Inside a needle-feeding module, a ball screw moves a hollow stem that carries the needle. One part has to join the screw's nut, the stem and a miniature slider.

Datum: the screw's axis, at the height of the slider's middle; up is toward the motor.
- Slider: its face lies 6.5 mm behind the axis and is 17 mm wide, with M2.5 threads 4 mm deep at ±6.5 mm to the sides.
- Low-head screws: M2.5 × 5, head 4 × 1 mm.
- Nut: 10 mm diameter, 14 long. It must find its own centre before it is fixed.
- Stem: comes from below, 8 mm diameter, with a 7.03 mm js6 spigot 6.8 long; the 5 mm screw runs inside it.
- Thrust: 20 N along the axis, either way.
- Room with the nut: 12.75 mm up, but only 10.75 beside the nut, under the motor's screw heads; 9.25 down, 10 to the front, 9.6 to the sides. At the lower end of the stroke a sensor stands in front to one side, 7.2 mm from the axis.
- Quantity: 5 a year.

Nut and stem must share one axis, parallel to the slider's face, or the screw binds. So I mill a single brass block and cut the slider's face and both bores in one set-up. Brass C360 cuts cleanly to a close bore and keeps a press fit, which a plastic would lose by creep.

The block is 18 mm high, with a flat back 18 mm wide and a round nose of 6.5 mm radius. Below, a 7 mm H7 bore takes the stem's spigot as a press fit, and the stem's shoulder carries the push: 20 N on 12 mm², under 2 MPa. Above it, a 10.3 mm bore gives the nut 0.15 mm all round. It is bonded once the screw has centred it. Nut and block stay within the room.

Two holes from the front reach the slider's screws and leave 2 mm under their heads. They cut 0.9 mm into the nut's bore, and a nut in place stands 0.5 mm in the heads' way. So the block is screwed to the slider before the nut goes in, and once the nut is bonded these screws can't come out again. Surplus adhesive has to be kept out of the holes.

The part in CadQuery (millimetres):

```python
"""Carriage. Holds ball nut and stem in line on the rail's slider.

The screw's axis is z, up toward the motor, and x points to the front. z = 0 is the block's underside, 8.25 below the slider's middle.
"""

import math
import cadquery as cq


def polar(radius, angle, centre=(0, 0)):
    return (centre[0] + radius * math.cos(math.radians(angle)), centre[1] + radius * math.sin(math.radians(angle)))


slider_size = (5, 17, 20.5)
slider_screws = 13
slider_face = -6.5
slider_at = -88.75
carriage_radius, carriage_height, carriage_under, carriage_flange = 6.5, 18, -97, 2
nut_d = 10
nut_gap = 0.3
stem_nose = (7, 7)
head_d, clearance = 4, 2.9  # low M2.5 screws

corner_radius = 1.5
u, v = slider_face + corner_radius, slider_size[1] / 2 - 1  # centre of the rear corner's arc
# The direction from both arcs' centres to the ends of the straight flank
side = math.degrees(math.acos((corner_radius - carriage_radius) / math.hypot(u, v)) - math.atan2(v, -u))
flank_front = polar(carriage_radius, side)
flank_rear = polar(corner_radius, side, (u, v))
corner_middle = polar(corner_radius, (side + 180) / 2, (u, v))

screws = [(i * slider_screws / 2, slider_at - carriage_under) for i in (-1, 1)]

carriage = (
    cq.Workplane("XY")
    .moveTo(flank_front[0], -flank_front[1])
    .threePointArc((carriage_radius, 0), flank_front)
    .lineTo(*flank_rear)
    .threePointArc(corner_middle, (slider_face, v))
    .lineTo(slider_face, -v)
    .threePointArc((corner_middle[0], -corner_middle[1]), (flank_rear[0], -flank_rear[1]))
    .close()
    .extrude(carriage_height)
)

stem_bore = cq.Workplane("XY").circle(stem_nose[0] / 2).extrude(carriage_height)
nut_bore = (
    cq.Workplane("XY", origin=(0, 0, stem_nose[1]))
    .circle((nut_d + nut_gap) / 2)
    .extrude(carriage_height - stem_nose[1])
)
screw_holes = (
    cq.Workplane("YZ", origin=(slider_face, 0, 0))
    .pushPoints(screws)
    .circle(clearance / 2)
    .extrude(-slider_face)
)
head_holes = (
    cq.Workplane("YZ", origin=(slider_face + carriage_flange, 0, 0))
    .pushPoints(screws)
    .circle((head_d + 0.5) / 2)
    .extrude(carriage_radius - slider_face - carriage_flange)
)

result = carriage.cut(stem_bore).cut(nut_bore).cut(screw_holes).cut(head_holes)
```
